The chassis carries a robot's air valves behind its elbow, under a separate hood that is screwed on and closes top, bottom and rear; 150 a year, in coolant mist. Seen from the centre of four M8 pillars at ±66 and ±45 mm, the hood reaches 175 mm left, 93 right, 88 up, 138 down and 185 back, an 80 mm square motor reaches in 73.5 mm below, and cables arrive at the centre and at 60 mm left, 100 mm down; a 22 mm wide cable bracket reaches in too, up to 29 mm above the centre. The left wall shows controls, given as mm back from the front and up from a line 28 mm below the pillars' centre: 42 mm gauges (36, ±70), 26 mm regulators (36, ±16), 16 × 40 mm switches (88 and 128, ±48), 22 mm throttles (162; −75, −28, 19, 66) and M4 screws (64, 0; 108, −78; 108, 68); a circuit board with holes on 60 × 40 mm hangs on the right wall, 92 mm back and 30 mm above the pillars' centre. The hood is 1.9 mm thick, its top rear edge is bevelled by 42 mm both ways, and its M4 screws sit 12 mm back from the front: one below at 148 mm left, two above at 148 left and 66 right.

Many openings in thin walls, 150 times a year, suit laser-cut and bent sheet: every hole is cut in the flat, with no tooling. The chassis is 1.9 mm S235, powder coated.

It is a front wall with two sides bent back from it. The hood can then come off to the rear and leave valves, board and wiring open from three sides. The sides have a bevelled corner to follow the hood. Lips of 20 mm at top and bottom carry three clinch nuts for the hood's screws, since the sheet is too thin to tap.

One stepped window in the front wall takes the motor and both cable entries. It is 96 mm wide around the 80 mm motor, runs up past the pillars' centre, and steps out at the lower left. The four 9 mm pillar holes stay in solid sheet beside it. Nothing closes the window round motor and cables: over 100 cm² stays open, and coolant mist reaches the circuit board. The chassis cannot keep the board dry, so the board's designer is asked for a polyurethane coating, 0.03 to 0.13 mm thick on both faces, and for three cable plugs sealed to at least IP65. The board as drawn still lacks both, and a bare board must not go into this box. The chassis needs no change for them: so thin a coating leaves the board's 60 × 40 mm holes in place, and the plugs face the open middle of the box.

Control openings are 1 mm larger than the units, so the whole valve terminal goes in from inside at once and hangs on its three screws.

CAD program (build123d, mm):

```python
"""Box chassis. x runs right, y up and z back from the front wall's front face; the origin lies 250 below the pillars' centre."""

import math
from typing import NamedTuple
from build123d import *

ELBOW_UP = 250
LEAD_IN = 0.5
PITCH = {3: 0.5, 4: 0.7, 5: 0.8, 6: 1, 8: 1.25, 10: 1.5, 12: 1.75, 16: 2}
CLEAR = {3: 3.4, 4: 4.5, 5: 5.5, 6: 6.6, 8: 9, 10: 11, 12: 13.5, 16: 18}
SHEET = 1.9
PILLARS = [(x, ELBOW_UP + z) for x in (-66, 66) for z in (-45, 45)]
BOX_X, BOX_Z, BOX_DEPTH, BOX_BEVEL, BOX_LIP = (-175, 93), (112, 338), 185, 42, 20
BOX_WINDOW = [(48, 126, 8), (48, 290, 8), (-48, 290, 8), (-48, 182, 8), (-86, 182, 8), (-86, 126, 8)]
HOOD_SCREWS = ((-148,), (-148, 66))
PANEL_MID = 222
GAUGES, GAUGE_D = [(36, w) for w in (-70, 70)], 42
REGULATORS, REGULATOR_D = [(36, w) for w in (-16, 16)], 26
SWITCHES, SWITCH = [(v, w) for v in (88, 128) for w in (-48, 48)], (16, 40)
THROTTLES, THROTTLE_D = [(162, w) for w in (-75, -28, 19, 66)], 22
TERMINAL_SCREWS = [(64, 0), (108, -78), (108, 68)]
BOARD_HOLES = (60, 40)
BOARD_AT = (92, 280)
X, Y, Z, ORIGIN = Vector(1, 0, 0), Vector(0, 1, 0), Vector(0, 0, 1), Vector(0, 0, 0)
ADD = Mode.ADD
SUBTRACT = Mode.SUBTRACT


def facing(at, way, across=None):
    """The plane through a point whose normal is `way`."""
    return Plane(Vector(at), x_dir=across or (Y if abs(Vector(way).X) > 0.9 else X), z_dir=way)


def seat(at, way, across=None):
    """The place of a piece whose z points along `way`."""
    return facing(at, way, across).location


def moved(points, by):
    return [Vector(p) + by for p in points]


def outline(points, plane=Plane.XY):
    """A face through corners (u, v) or (u, v, radius)."""
    face = Face(Wire.make_polygon([(p[0], p[1], 0) for p in points]))
    for u, v, radius in (p for p in points if len(p) == 3 and p[2]):
        face = face.fillet_2d(radius, [min(face.vertices(), key=lambda c: math.hypot(c.X - u, c.Y - v))])
    return plane * (face if face.normal_at().Z > 0 else -face)


def oblong(u0, u1, v0, v1, radius=0):
    return [(u0, v0, radius), (u1, v0, radius), (u1, v1, radius), (u0, v1, radius)]


def prism(points, plane, low, high, mode=ADD):
    """Extrudes an outline between two heights over a plane."""
    extrude(outline(points, plane.offset(low)), high - low, dir=plane.z_dir, mode=mode)


def block(x, y, z, mode=ADD):
    add(Solid.make_box(x[1] - x[0], y[1] - y[0], z[1] - z[0], Plane((x[0], y[0], z[0]))), mode=mode)


def bent(points, thickness, radius, plane=Plane.XY):
    """The section of bent sheet: the points are corners of one face, and the metal lies to their left."""
    line = [Vector(p) for p in points]
    ways = [(b - a).normalized() for a, b in zip(line, line[1:])]
    near, far = [], []
    for p, a, b in zip(line, ways[:1] + ways, ways + ways[-1:]):
        side = a.cross(b).Z
        q = p + Z.cross(a + b) * (thickness / (1 + a.dot(b)))
        near.append((p.X, p.Y, abs(side) > 1e-6 and radius + thickness * (side > 0)))
        far.append((q.X, q.Y, abs(side) > 1e-6 and radius + thickness * (side < 0)))
    return outline(near + far[::-1], plane)


class Cut(NamedTuple):
    """Round features that a tool makes from the side `way`: from `over` above each point to `depth` below it."""
    name: str
    kind: str  # plane (a square), face, pocket, seat, drill, flat (drilled with a flat floor), bore (finished with the boring head), ream or tap
    d: float
    depth: float
    way: Vector
    points: list
    over: float = 0
    core: float = 0  # diameter that is already open
    through: bool = False
    boss: float = 0  # diameter that is left standing
    fine: float = 0  # the pitch of a fine thread
    countersink: float = 0  # its diameter, at 90 degrees
    point: float = 0  # length of the drill's cone

    @property
    def pitch(self):
        return self.fine or PITCH[self.d]


def drilled(name, d, depth, way, points, through=True, kind="drill"):
    return Cut(name, kind, d, depth, way, moved(points, ORIGIN), through=through)


def machine(cuts):
    """Takes the cuts out of the part being built; seats get a lead-in, and blind threads a deeper core hole."""
    for cut in cuts:
        r = cut.d / 2
        bevelled = cut.countersink / 2 - r if cut.countersink else LEAD_IN * (cut.kind == "seat")
        mouth = [(r, -bevelled), (r + bevelled, 0)] if bevelled else [(r, cut.over)]
        floor = [(cut.boss / 2, -cut.depth - cut.point), (r, -cut.depth)]
        if cut.kind == "tap" and not cut.through:
            core, end = r - cut.pitch / 2, -cut.depth - 2 * cut.pitch
            floor = [(0, end), (core, end), (core, -cut.depth), (r, -cut.depth)]
        if cut.kind == "plane":
            tool = Solid.extrude(outline(oblong(-r, r, -r, r)), Z * cut.over)
        else:
            tool = Solid.revolve(outline([*floor, *mouth, (cut.boss / 2, cut.over)], Plane.XZ), 360, Axis.Z)
        add([seat(p, cut.way) * tool for p in cut.points], mode=SUBTRACT)


def around(at, w, h, radius=0):
    return oblong(at[0] - w / 2, at[0] + w / 2, at[1] - h / 2, at[1] + h / 2, radius)


def grid(w, h, at=(0, 0)):
    """The four corners of a rectangle."""
    return [p[:2] for p in around(at, w, h)]


def raised(points, z):
    return [Vector(x, y, z) for x, y in points]


def folded(u, v, thickness, legs, radius=None):
    """A sheet on the XY plane with its legs (way out, from, to, height) bent up; u and v are outside sizes."""
    radius = radius or thickness
    bend = thickness + radius
    inset = lambda way: bend * any(leg[0] == way for leg in legs)
    block((u[0] + inset(-X), u[1] - inset(X)), (v[0] + inset(-Y), v[1] - inset(Y)), (0, thickness))
    for way, start, end, height in legs:
        edge, along = max(way.dot(Vector(a, b)) for a in u for b in v), Y if way.X else X
        section = bent([(edge - bend - 1, 0), (edge, 0), (edge, height)], thickness, radius, Plane(along * start, x_dir=way, z_dir=way.cross(Z)))
        extrude(section, end - start, dir=along)


BOX_IN = (BOX_Z[0] + SHEET, BOX_Z[1] - SHEET)
PANEL = Plane((BOX_X[0] + SHEET, PANEL_MID, 0), x_dir=Z, z_dir=-X)
BOARD_WALL = Plane((BOX_X[1], BOARD_AT[1], BOARD_AT[0]), x_dir=Z, z_dir=-X)
HOOD_HOLES = [(Vector(x, y, 12), way) for y, way, row in zip(BOX_Z, (-Y, Y), HOOD_SCREWS) for x in row]
CLINCH_HOLE, STANDOFF_D = 5.4, 4.2


def on_plane(plane, points, z=0):
    return [plane.from_local_coords(p) for p in raised(points, z)]


low, high = BOX_IN
rear, bend = BOX_DEPTH - SHEET - 0.3, 2 * SHEET
side = [(low + 0.3, bend + 3, 1), (high - 0.3, bend + 3, 1), (high - 0.3, rear - BOX_BEVEL + 1, 4), (high - BOX_BEVEL + 0.7, rear, 4), (low + 0.3, rear, 4)]
with BuildPart() as chassis:
    folded(BOX_X, BOX_IN, SHEET, [*((way, low + bend + 2, high - bend - 2, 12) for way in (X, -X)), *((way, BOX_X[0] + 10, BOX_X[1] - 10, BOX_LIP) for way in (Y, -Y))])
    for x in (BOX_X[0], BOX_X[1] - SHEET):
        prism(side, Plane.YZ, x, x + SHEET)
    prism(BOX_WINDOW, Plane.XY, 0, SHEET, SUBTRACT)
    for at in SWITCHES:
        prism(around(at, SWITCH[0] + 1, SWITCH[1] + 1, 2), PANEL, 0, SHEET, SUBTRACT)
    controls = ((GAUGES, GAUGE_D + 1), (REGULATORS, REGULATOR_D + 1), (THROTTLES, THROTTLE_D + 1), (TERMINAL_SCREWS, CLEAR[4]))
    machine([drilled("pillar screws", CLEAR[8], SHEET, -Z, raised(PILLARS, 0)), drilled("standoffs", STANDOFF_D, SHEET, X, on_plane(BOARD_WALL, grid(*BOARD_HOLES))),
             *(drilled("controls", d, SHEET, X, on_plane(PANEL, points)) for points, d in controls),
             *(drilled("clinch nuts", CLINCH_HOLE, SHEET, way, [at - way * SHEET]) for at, way in HOOD_HOLES)])

result = chassis.part
```
